At 40,000 rpm and up to 2.8 mN·m, this pinion takes the drive from a small servo motor's plain shaft, 0.795 to 0.8 mm thick, to a 40-tooth steel wheel of module 0.2, 20 degrees, profile shift −0.45, whose axis is 4.9 mm away. Measured from the pinion's foot, the wheel's teeth lie between 0.15 and 1.05 mm and a ceiling stands at 1.3 mm; the pinion must pass through a 2.8 mm hole when the motor goes in. It runs in grease, in a closed gearbox, and 10,000 are needed a year.

A centre distance of 4.9 mm at module 0.2 leaves nine teeth. They are shifted outward by 0.45 modules, which thickens their roots and matches the wheel. The tip circle is 2.34 mm, so the pinion passes the 2.8 mm hole.

The tooth load is only 2.8 mN·m / 0.9 mm = 3.1 N, so phosphor bronze will do against steel. It comes as drawn pinion wire with the teeth already on it. Turning then only has to part it off, face it and bore it.

The shaft is plain, so the pinion drives by its grip alone. The bore is held to 0.785 to 0.790 mm, which makes it 0.005 to 0.015 tight. Round it 0.37 mm of metal is left below the teeth. A 0.1 mm chamfer starts it on the shaft.

At 1.15 mm long it covers the wheel's face with 0.1 mm over at the top, and stays 0.15 under the ceiling.

The model, in FreeCAD:

```python
"""Motor pinion."""

import FreeCAD as App
import Part
from FreeCAD import Vector
from math import acos, asin, cos, degrees, hypot, pi, radians, sin, sqrt, tan

EDGE_BREAK = 0.1


class Teeth:
    """Involute teeth; the first one points along +x. Addendum and root fillet are in modules."""

    def __init__(self, module, count, shift, pressure_angle, backlash=0, addendum=0.9, root_fillet=0.35):
        self.module = module
        self.count = count
        self.shift = shift
        self.pressure_angle = pressure_angle
        self.backlash = backlash
        self.addendum = addendum
        self.root_fillet = root_fillet

    @property
    def pitch_r(self):
        return self.module * self.count / 2

    @property
    def base_r(self):
        return self.pitch_r * cos(radians(self.pressure_angle))

    @property
    def tip_r(self):
        return self.pitch_r + self.module * (self.addendum + self.shift)

    @property
    def root_r(self):
        return self.tip_r - self.module * (2 * self.addendum + 0.25)


FAST = (0.45, 20)
MOTOR_PINION = Teeth(0.2, 9, *FAST)
LIGHT_PRESS = 0.015
MOTOR_PINION_L = 1.15
MOTOR_SHAFT_D = 0.8
MOTOR_PINION_BORE = MOTOR_SHAFT_D - LIGHT_PRESS


def polar(r, angle):
    return Vector(r * cos(radians(angle)), r * sin(radians(angle)), 0)


def half_tooth(teeth, r):
    """Half the angle that a tooth takes up at radius r; inside the base circle the flank is radial."""
    phi, psi = radians(teeth.pressure_angle), acos(min(teeth.base_r / r, 1))
    thickness = teeth.module * (pi / 2 + 2 * teeth.shift * tan(phi)) - teeth.backlash
    return degrees(thickness / (2 * teeth.pitch_r) + tan(phi) - phi - tan(psi) + psi)


def root(teeth):
    """The radius at which the root fillet leaves the flank, and the half angle at which it meets the root circle."""
    r = teeth.root_fillet * teeth.module
    centre = teeth.root_r + r
    if centre < hypot(teeth.base_r, r):
        return sqrt(centre ** 2 - r ** 2), half_tooth(teeth, teeth.base_r) + degrees(asin(r / centre))
    return hypot(teeth.base_r, sqrt(centre ** 2 - teeth.base_r ** 2) - r), half_tooth(teeth, centre) + degrees(r / teeth.base_r)


def flank(teeth, steps=5):
    """Radius and half angle of a tooth, from where its involute begins to its tip."""
    first = max(teeth.base_r, root(teeth)[0])
    return [(r, half_tooth(teeth, r)) for r in (first + (teeth.tip_r - first) * (i / steps) ** 1.5 for i in range(steps + 1))]


def arc(start, middle, end):
    return Part.Arc(start, middle, end).toShape()


def fillet_arc(start, end, centre, r):
    """The short arc from start to end around centre."""
    towards = (start + end) * 0.5 - centre
    return arc(start, centre + towards * (r / towards.Length), end)


def toothed(teeth):
    """The outline of a spur gear."""
    side, step, (fillet_top, foot) = flank(teeth), 360 / teeth.count, root(teeth)
    (first, base), (_, tip) = side[0], side[-1]
    fillet_r = teeth.root_fillet * teeth.module
    edges = []
    for at in (k * step for k in range(teeth.count)):
        for way in (-1, 1):
            involute = Part.BSplineCurve()
            involute.interpolate([polar(r, at + way * half) for r, half in side])
            edges.append(involute.toShape())
            if first > fillet_top:
                edges.append(Part.LineSegment(polar(fillet_top, at + way * base), polar(first, at + way * base)).toShape())
            if teeth.root_fillet:
                edges.append(fillet_arc(polar(fillet_top, at + way * base), polar(teeth.root_r, at + way * foot),
                                        polar(teeth.root_r + fillet_r, at + way * foot), fillet_r))
        edges.append(arc(polar(teeth.tip_r, at - tip), polar(teeth.tip_r, at), polar(teeth.tip_r, at + tip)))
        edges.append(arc(polar(teeth.root_r, at + foot), polar(teeth.root_r, at + step / 2), polar(teeth.root_r, at + step - foot)))
    return Part.Face(Part.Wire(Part.sortEdges(edges)[0]))


gear = toothed(MOTOR_PINION).extrude(Vector(0, 0, MOTOR_PINION_L))
gear = gear.cut(Part.makeCylinder(MOTOR_PINION_BORE / 2, MOTOR_PINION_L))
gear = gear.cut(Part.makeCone(MOTOR_PINION_BORE / 2 + EDGE_BREAK, MOTOR_PINION_BORE / 2, EDGE_BREAK))

result = gear
Part.show(result)
```
